- Turns a delivery robot's cargo door through 88° and tells two sensors where it is. Indoors, quiet, no grease rounds.
- Datum: the door's axis, this gear's underside at z = 0, door shut, angles from +x; it opens clockwise, seen from above.
- Pinion: steel, 12 teeth, module 1.5, 20°, profile shift +0.3, 8 wide from z 0, axis at radius 90, 180°. Backlash 0.3 in all, half of it in the pinion.
- Spindle below: flange 46 across, pilot 12; three M4 threads on radius 17 at 90, 210 and 330°.
- The door's hub sits on top, on the same screws, at z 3.
- Light barriers: slots 5 wide on radius 50, open from z −19 down to −28; shut at 226.5°, open at 136°.
- Load: 19.6 N m when someone pulls at the locked door.
- 2,000 a year.

Only 88° of travel is used, so a sector replaces a full wheel. A ratio of 9 gives 108 teeth on the full circle, and 32 of them remain. That covers the travel with two to three teeth spare at each end.

Moulded PA6-GF30 runs quietly on steel without grease, and the sensor vane comes in the same shot. A pull gives 19.6 / 0.081 = 242 N at the teeth, or 242 / (8 × 1.5 × 0.42) = 48 MPa. That is under half of the material's strength.

The teeth are 8 wide on a thin rim. The rest is a 3 mm web, which cools evenly and puts the door's hub at z 3. Shift −0.3 matches the pinion and keeps the 90 centre distance.

A 12.1 bore centres the gear on the spindle, and three 4.5 holes take the screws. The vane, 2.2 × 8, hangs 26 down at 224°. It ends 2 above the slots' floor.

The part in FreeCAD (millimetres):

```python
"""Sector gear."""

import math
import FreeCAD as App
import Part
from FreeCAD import Vector

WALL = 3
CLEAR = {3: 3.4, 4: 4.5, 5: 5.5, 6: 6.6, 8: 9, 10: 10.5}  # ISO 273 clearance holes
HUB_SCREW_R, HUB_SCREW_ANGLES = 17, (90, 210, 330)
GEAR_Z, GEAR_W = 886, 8
MODULE = 1.5
GEAR_TEETH = 108
SECTOR_TEETH = 32
PINION_SHIFT = 0.3
BACKLASH = 0.3
SECTOR_RIM_R = MODULE * GEAR_TEETH / 2 - 5
PILOT_PLAY = 0.1
SPINDLE_FLANGE = (46, 5)
SPINDLE_PILOT = (12, 7)
VANE_R, VANE_ANGLE, VANE_Z = 50, 224, 860


def tan(degrees):
    return math.tan(math.radians(degrees))


def polar(r, degrees):
    return Vector(r * math.cos(math.radians(degrees)), r * math.sin(math.radians(degrees)), 0)


def teeth(count, first, number, shift):
    """Edges of involute teeth, from the one centred at the angle first, counterclockwise."""
    pitch = MODULE * count / 2
    base, root, tip = pitch * math.cos(math.radians(20)), pitch + (shift - 1.25) * MODULE, pitch + (shift + 1) * MODULE

    def half(r):
        pressure = math.acos(min(base / r, 1))
        return math.degrees(((math.pi + 4 * shift * tan(20)) * MODULE - BACKLASH) / 4 / pitch + tan(20) - math.radians(20) - math.tan(pressure) + pressure)

    edges, radii = [], (max(base, root), pitch + shift * MODULE, tip)
    for a in (first + 360 * k / count for k in range(number)):
        for s in (-1, 1):
            edges.append(Part.Arc(*[polar(r, a + s * half(r)) for r in radii]).toShape())
            if base > root:
                edges.append(Part.makeLine(polar(root, a + s * half(root)), polar(base, a + s * half(root))))
        edges.append(Part.makeLine(polar(tip, a - half(tip)), polar(tip, a + half(tip))))
        edges.append(Part.makeLine(polar(root, a + half(root)), polar(root, a + 360 / count - half(root))))
    if number < count:
        edges += [Part.makeLine(Vector(0, 0, 0), polar(root, first + 360 * k / count - half(root))) for k in (0, number)]
    return edges


def rectangle(x, y, z):
    """A centred rectangular wire at the height z."""
    return Part.makePolygon([Vector(i * x / 2, j * y / 2, z) for i, j in ((-1, -1), (1, -1), (1, 1), (-1, 1), (-1, -1))])


outline = Part.Wire(Part.sortEdges(teeth(GEAR_TEETH, 180 - 2.5 * 360 / GEAR_TEETH, SECTOR_TEETH, -PINION_SHIFT))[0])
gear = Part.Face(outline).extrude(Vector(0, 0, GEAR_W))
gear = gear.fuse(Part.makeCylinder(SPINDLE_FLANGE[0] / 2 + 1, GEAR_W)).removeSplitter()
gear = gear.cut(Part.makeCone(SECTOR_RIM_R, SECTOR_RIM_R + GEAR_W * tan(2), GEAR_W, Vector(0, 0, WALL)))

# The vane hangs below the gear and narrows by 1 degree a side
length = GEAR_Z - VANE_Z
narrowing = 2 * length * tan(1)
vane = Part.makeLoft([rectangle(2.2, 8, 0), rectangle(2.2 - narrowing, 8 - narrowing, -length)], True, True)
vane.Placement = App.Placement(polar(VANE_R, VANE_ANGLE), App.Rotation(Vector(0, 0, 1), VANE_ANGLE))
gear = gear.fuse(vane).removeSplitter()

holes = [Part.makeCylinder((SPINDLE_PILOT[0] + PILOT_PLAY) / 2, GEAR_W)]
holes += [Part.makeCylinder(CLEAR[4] / 2, GEAR_W, polar(HUB_SCREW_R, a)) for a in HUB_SCREW_ANGLES]
gear = gear.cut(holes)

result = gear
Part.show(result)
```
